Snap-on shell that keeps a 12 mm test finger off a relay's live clamps. Sizes run from the heat sink face (z) and the relay's centre (x along, y across).

- Plate: 101.3 x 73.2, top z 3.2. Its M5 screws at (±46.05, ±23.8) stay reachable.
- Power clamps: x 0 and ±19.3, y ±27.75. Control clamps: (45.9, ±9.5). Wires, 4.05 and 2 mm thick, enter from ±y and lie at z 23.6.
- Screw heads: 8.2 and 6.8 across, tops at z 28.2 and 27.2 when tight. The cover must stop them after a rise of 6.6 to 7.7 and 7.1 to 8.3.
- Inner housing: walls up to z 33.5, those round the control clamps at the +x end only. Two spring hooks, 10.2 wide, at x 0, tips y ±36.5, undersides z 22.75.
- Lamp lens, 5.2 across, at (37, 0).
- It must not fit turned round.
- Room: 115 x 90 x 40.
- 30,000 a year, -40 to 80 °C.

Deep walls, ten side entries (two of them blind) and 30,000 a year point to injection moulding, in flame-retardant PA6 with 30 % glass. Walls are 1.5 mm with 0.5° draft. A slide on each long side forms the entries.

Power entries funnel from 18 to 10.8 mm. A hanging rib, and a baffle 5.6 mm above the sill, let the wire in but not a 12 mm finger. Walls behind the power clamps stop the wire ends.

The driver holes, 6.8 and 5.1 mm, are smaller than the heads. Recesses 0.5 mm deep in the roof let the power screw rise 6.7 mm; without them it would stop at 6.2, short of the 6.6 needed.

The middle entries' sills, at z 22.6, double as seats for the hooks. Lips reach over the plate's edges with 0.2 mm of gap. A rib under the roof at the -x end meets the control clamps' walls if the cover is turned round. The corners are cut back for the fixing screws.

CAD program (FreeCAD, mm):

```python
"""Cover. The finger-safe shell. It stands on the plate, and its lips reach over the plate's edges."""

import math

import FreeCAD as App
import Part
from FreeCAD import Vector

HEIGHT, WIDTH = 35.5, 79.7
POLE_PITCH, ROW_Y = 19.3, 27.75
CONTROL_X, CONTROL_Y = 45.9, 9.5
PLAY = 0.1
PLATE_L = 101.3
PLATE_W = 73.2
PLATE_T = 3.2
DRAFT = 0.5  # on all outer walls
BODY_L, BODY_W, WING_L, WING_W, CORNER_R, EDGE_R = 80.2, 75.2, 104.2, 37.4, 0.8, 0.3
WALL, RIM_Z, ROOF_Z, LIP_GAP = 1.5, 1.7, 33.9, 0.2
FRAME_L, FRAME_Z, SMALL_FRAME_W = 59.6, 20.1, 41.6
SILL_Z, THROAT_TOP, MOUTH_TOP = 22.6, 33.8, 34.7
MOUTH_W, MOUTH_Z, MOUTH_DEPTH, THROAT_W, THROAT_Y = 18, 21, 1.2, 10.8, 36.5
BAFFLE_Y, BAFFLE_T, BAFFLE_Z = 35.3, 1.2, 28.2
RIB_W, RIB_Z, RIB_TOP, RIB_ROOT_W, RIB_TIP_W = 1.3, 26.6, 34.1, 5, 2.6
SMALL_THROAT_W, SMALL_CHAMFER, SMALL_BACK_Y, SMALL_BAFFLE_Z = 8.4, 0.9, 18.2, 26.8
SMALL_RIB_W, SMALL_RIB_TIP_W, SMALL_RIB_Z, SMALL_RIB_CHAMFER = 3.8, 1.5, 25, 0.7
POWER_HOLE, CONTROL_HOLE, LAMP_X, LAMP_HOLE = 6.8, 5.1, 37, 5.4
STOP_Y, STOP_T, STOP_Z, STOP_RIB_L, KEY_L, KEY_Z = 21.7, 1.2, 23.8, 4, 16, 28
HEAD_RECESS, HEAD_GAP, LEAD_IN, SMALL_RAMP_Z = 0.5, 0.3, 1.8, 23.9
STALL_W = 12.3
SMALL_STALL_W, JAMB_W, JAMB_L, JAMB_MOUTH_W = 7.8, 7, 0.8, 9
POWER_SCREW_HEAD_D, CONTROL_SCREW_HEAD_D = 8.2, 6.8
POLES = [-POLE_PITCH, 0, POLE_PITCH]
SIDES = [App.Rotation(Vector(0, 0, 1), angle) for angle in (0, 180)]
HALF_POLES = [App.Placement(Vector(x, 0, 0), side) for side in SIDES for x in POLES]
CONTROL_HALVES = [App.Placement(Vector(CONTROL_X, 0, 0), side) for side in SIDES]
BLIND_HALVES = [App.Placement(Vector(-CONTROL_X, 0, 0), side) for side in SIDES]
POWER_SEATS = [half.multVec(Vector(0, ROW_Y, 0)) for half in HALF_POLES]
CONTROL_SEATS = [Vector(CONTROL_X, y, 0) for y in (CONTROL_Y, -CONTROL_Y)]
JAMB_Y = CONTROL_Y + SMALL_STALL_W / 2
SMALL_STALL = [(SMALL_STALL_W, JAMB_Y - SMALL_STALL_W), (SMALL_STALL_W, JAMB_Y), (JAMB_W, JAMB_Y), (JAMB_W, JAMB_Y + JAMB_L),
               (JAMB_MOUTH_W, WING_W / 2 - WALL)]


def side_plane(y):
    """The placement of a profile (x, z) that looks inward from the +y side."""
    return App.Placement(Vector(0, y, 0), App.Rotation(Vector(1, 0, 0), 90))


def symmetric(*rows):
    """Corners of an outline that is symmetric about x = 0, from rising rows of (width, height)."""
    return [(w / 2, h) for w, h in rows] + [(-w / 2, h) for w, h in reversed(rows)]


def placed(shape, placements):
    """A copy of the shape at each placement."""
    return [shape.transformed(placement.toMatrix()) for placement in placements]


def edges_at(shape, z):
    """The edges that lie at height z."""
    return [e for e in shape.Edges if abs(e.CenterOfMass.z - z) < 1e-4]


def prism(points, direction):
    """The closed outline through the points, extruded."""
    return Part.Face(Part.makePolygon(points + points[:1])).extrude(direction)


def drafted(outline, z, top, draft=DRAFT, corner_r=0):
    """A solid on a counterclockwise outline at z. Its walls lean inward on their way to top."""
    shift = abs(top - z) * math.tan(math.radians(draft))
    rise = Vector(0, 0, top - z)
    corners = [Vector(x, y, z) for x, y in outline]
    low, high, faces = [], [], []
    for before, corner, after in zip(corners[-1:] + corners[:-1], corners, corners[1:] + corners[:1]):
        u, v = (corner - before).normalize(), (after - corner).normalize()
        m, n = Vector(-u.y, u.x, 0), Vector(-v.y, v.x, 0)  # inward normals of the two walls
        bisector = (m + n) * (1 / (1 + u.dot(v)))
        if corner_r:
            axis = u.cross(v)
            r = math.copysign(corner_r, axis.z)  # negative in an inner corner
            centre = corner + bisector * r
            ways = (m, (m + n).normalize(), n)
            low.append([centre - way * r for way in ways])
            high.append([centre + rise - way * (r - shift) for way in ways])
            slope = Part.makeLine(low[-1][0], high[-1][0])
            faces.append(slope.revolve(centre, axis, math.degrees(u.getAngle(v))))
        else:
            low.append([corner])
            high.append([corner + rise + bisector * shift])
    for rim in (low, high):
        edges = []
        for here, following in zip(rim, rim[1:] + rim[:1]):
            if corner_r:
                edges.append(Part.Arc(*here).toShape())
            edges.append(Part.makeLine(here[-1], following[0]))
        faces.append(Part.Face(Part.Wire(edges)))
    for i in range(len(corners)):
        wall = [low[i - 1][-1], low[i][0], high[i][0], high[i - 1][-1]]
        faces.append(Part.Face(Part.makePolygon(wall + wall[:1])))
    return Part.makeSolid(Part.makeShell(faces))


def cover_block(inset, top):
    """The cover's cross-shaped body, inset from its outer walls."""
    waist, shoulder = BODY_L - 2 * inset, WING_W / 2 - inset
    tip = waist - (BODY_W - WING_W) * math.tan(math.radians(DRAFT))
    wing, end = WING_L - 2 * inset, BODY_W / 2 - inset
    plan = symmetric((tip, -end), (waist, -shoulder), (wing, -shoulder), (wing, shoulder), (waist, shoulder), (tip, end))
    block = drafted(plan, RIM_Z, top, corner_r=CORNER_R)
    if inset:
        block = block.makeFillet(inset / 3, edges_at(block, top))
    return block


def power_entry():
    """The hollow of one funnel round its finger rib."""
    face, flare = WIDTH / 2, (RIB_ROOT_W - RIB_W) / 2
    steps = [(BAFFLE_Y, THROAT_W, SILL_Z, THROAT_TOP), (THROAT_Y, THROAT_W, SILL_Z, THROAT_TOP),
             (face - MOUTH_DEPTH, MOUTH_W - 2 * PLAY, MOUTH_Z + PLAY, MOUTH_TOP - PLAY), (face, MOUTH_W, MOUTH_Z, MOUTH_TOP)]
    plan = symmetric(*[(w, y) for y, w, _, _ in steps])
    entry = prism([Vector(x, y, 0) for x, y in plan], Vector(0, 0, HEIGHT))
    profile = [(y, low) for y, _, low, _ in steps] + [(y, high) for y, _, _, high in reversed(steps)]
    entry = entry.common(prism([Vector(-MOUTH_W, y, z) for y, z in profile], Vector(2 * MOUTH_W, 0, 0)))

    rib_plan = symmetric((RIB_ROOT_W, BAFFLE_Y), (RIB_W + PLAY, BAFFLE_Y + flare), (RIB_W, face))
    rib = prism([Vector(x, y, 0) for x, y in rib_plan], Vector(0, 0, HEIGHT))
    rib_front = symmetric((RIB_TIP_W, RIB_Z), (RIB_ROOT_W, BAFFLE_Z), (RIB_ROOT_W, HEIGHT))
    rib = rib.common(prism([Vector(x, face, z) for x, z in rib_front], Vector(0, BAFFLE_Y - face, 0)))
    # the rib's nose stands free of the mouth
    rib = rib.cut(Part.makeBox(RIB_ROOT_W, 2 * MOUTH_DEPTH, HEIGHT, Vector(-RIB_ROOT_W / 2, face - MOUTH_DEPTH, RIB_TOP)))
    return entry.cut(rib)


def small_entry(through):
    """The hollow of one corner entry round its pointed rib: open at the control end, blind at the other."""
    face, inside = SMALL_FRAME_W / 2, SMALL_BACK_Y - WALL
    mouth_w = SMALL_THROAT_W + 2 * SMALL_CHAMFER
    mouth = drafted(symmetric((mouth_w, SILL_Z - SMALL_CHAMFER), (mouth_w, THROAT_TOP + SMALL_CHAMFER)), 0, SMALL_CHAMFER, 45)
    entry = mouth.transformed(side_plane(face).toMatrix())
    entry = entry.fuse(Part.makeBox(SMALL_THROAT_W, face - SMALL_BACK_Y, THROAT_TOP - SILL_Z,
                                    Vector(-SMALL_THROAT_W / 2, SMALL_BACK_Y, SILL_Z)))
    if through:
        entry = entry.fuse(Part.makeBox(SMALL_THROAT_W, WALL, SMALL_BAFFLE_Z - SILL_Z,
                                        Vector(-SMALL_THROAT_W / 2, inside, SILL_Z)))
        # the sill rises to lead the wire onto the terminal
        ramp = [(face - SMALL_CHAMFER, SILL_Z), (inside, SMALL_RAMP_Z), (inside, SILL_Z)]
        entry = entry.cut(prism([Vector(-SMALL_THROAT_W, y, z) for y, z in ramp], Vector(2 * SMALL_THROAT_W, 0, 0)))
    rib_y = face - SMALL_RIB_CHAMFER
    outline = symmetric((SMALL_RIB_TIP_W, SMALL_RIB_Z), (SMALL_RIB_W, SMALL_BAFFLE_Z), (SMALL_RIB_W, HEIGHT))
    rib = prism([Vector(x, rib_y, z) for x, z in outline], Vector(0, inside - rib_y, 0))
    nose = drafted(outline, 0, -SMALL_RIB_CHAMFER, 45).transformed(side_plane(rib_y).toMatrix())
    return entry.cut(rib).cut(nose).removeSplitter()


def wire_entries():
    power, control, blind = power_entry(), small_entry(True), small_entry(False)
    return placed(power, HALF_POLES) + placed(control, CONTROL_HALVES) + placed(blind, BLIND_HALVES)


def front_holes():
    """Screwdriver holes, smaller than the screw heads, and the hole for the lens."""
    holes = []
    for seats, d in [(POWER_SEATS, POWER_HOLE), (CONTROL_SEATS, CONTROL_HOLE), ([Vector(LAMP_X, 0, 0)], LAMP_HOLE)]:
        for seat in seats:
            holes.append(Part.makeCylinder(d / 2, HEIGHT - ROOF_Z, seat + Vector(0, 0, ROOF_Z)))
    return holes


def cover_room():
    """The room inside the cover, with the plate's rebate, a lead-in for each catch and a recess for each screw head."""
    room = cover_block(WALL, ROOF_Z)
    rebate_l, rebate_w = PLATE_L + 2 * LIP_GAP, PLATE_W + 2 * LIP_GAP
    parts = [Part.makeBox(rebate_l, rebate_w, PLATE_T, Vector(-rebate_l / 2, -rebate_w / 2, 0))]
    lead_in = symmetric((rebate_w, PLATE_T), (BODY_W - 2 * WALL - PLAY, PLATE_T + LEAD_IN))
    parts.append(prism([Vector(-THROAT_W / 2, y, z) for y, z in lead_in], Vector(THROAT_W, 0, 0)))
    for seats, head_d in [(POWER_SEATS, POWER_SCREW_HEAD_D), (CONTROL_SEATS, CONTROL_SCREW_HEAD_D)]:
        for seat in seats:
            parts.append(Part.makeCylinder(head_d / 2 + HEAD_GAP, 2 * HEAD_RECESS, seat + Vector(0, 0, ROOF_Z - HEAD_RECESS)))
    return room.fuse(parts).removeSplitter()


lean = (FRAME_Z - RIM_Z) * math.tan(math.radians(DRAFT))
cover = cover_block(0, HEIGHT)
# raised frames round the wire entries
frame_wing = WING_L - 2 * lean
frames = symmetric((FRAME_L, -WIDTH / 2), (FRAME_L, -SMALL_FRAME_W / 2), (frame_wing, -SMALL_FRAME_W / 2),
                   (frame_wing, SMALL_FRAME_W / 2), (FRAME_L, SMALL_FRAME_W / 2), (FRAME_L, WIDTH / 2))
cover = cover.fuse(drafted(frames, FRAME_Z, HEIGHT)).removeSplitter()
cover = cover.makeFillet(EDGE_R, edges_at(cover, HEIGHT))
cover = cover.cut(cover_room())

baffle_w = THROAT_W + 2 * BAFFLE_T  # baffles hide the screw heads from a finger
baffle = symmetric((RIB_TIP_W, RIB_Z), (RIB_ROOT_W, BAFFLE_Z), (baffle_w, BAFFLE_Z), (baffle_w, ROOF_Z))
baffle = prism([Vector(x, THROAT_Y, z) for x, z in baffle], Vector(0, BAFFLE_Y - BAFFLE_T - THROAT_Y, 0))

# walls that stop the wires and keep the washers square
stop = drafted(symmetric((STOP_T, STOP_Y - STOP_RIB_L), (STOP_T, STOP_Y - STOP_T / 2),
                         (STALL_W, STOP_Y - STOP_T / 2), (STALL_W, STOP_Y + STOP_T / 2)), ROOF_Z, STOP_Z)
outer = [(CONTROL_X + w / 2 + PLAY, y + LIP_GAP) for w, y in SMALL_STALL]  # the control stalls' outer walls
stall_plan = [Vector(x, y, ROOF_Z) for x, y in [(WING_L / 2 - WALL, outer[n][1]) for n in (0, -1)] + outer[::-1]]
stall_root = Part.makePolygon(stall_plan + stall_plan[:1])
stall_tip = stall_root.makeOffset2D(-(ROOF_Z - STOP_Z) * math.tan(math.radians(DRAFT)), 2)
stall = Part.makeLoft([stall_root, stall_tip.translated(Vector(0, 0, STOP_Z - ROOF_Z))], True, True)
# bevels turn a skewed washer back
bevel = [(-PLAY, 0), (STOP_T / 2, 0), (STOP_T / 2, LEAD_IN)]
stop = stop.cut(prism([Vector(-STALL_W / 2, STOP_Y + y, STOP_Z + z) for y, z in bevel], Vector(STALL_W, 0, 0)))
# a key that meets those stalls if the cover is turned round
key = drafted(symmetric((STOP_T, -KEY_L / 2), (STOP_T, KEY_L / 2)), ROOF_Z, KEY_Z).translated(Vector(-CONTROL_X, 0, 0))

inner_walls = placed(baffle, HALF_POLES) + placed(stop, HALF_POLES)
inner_walls += [stall, stall.mirror(Vector(0, 0, 0), Vector(0, 1, 0)), key]
cover = cover.fuse(inner_walls).removeSplitter()
cover = cover.cut(wire_entries() + front_holes()).removeSplitter()

result = cover
Part.show(result)
```
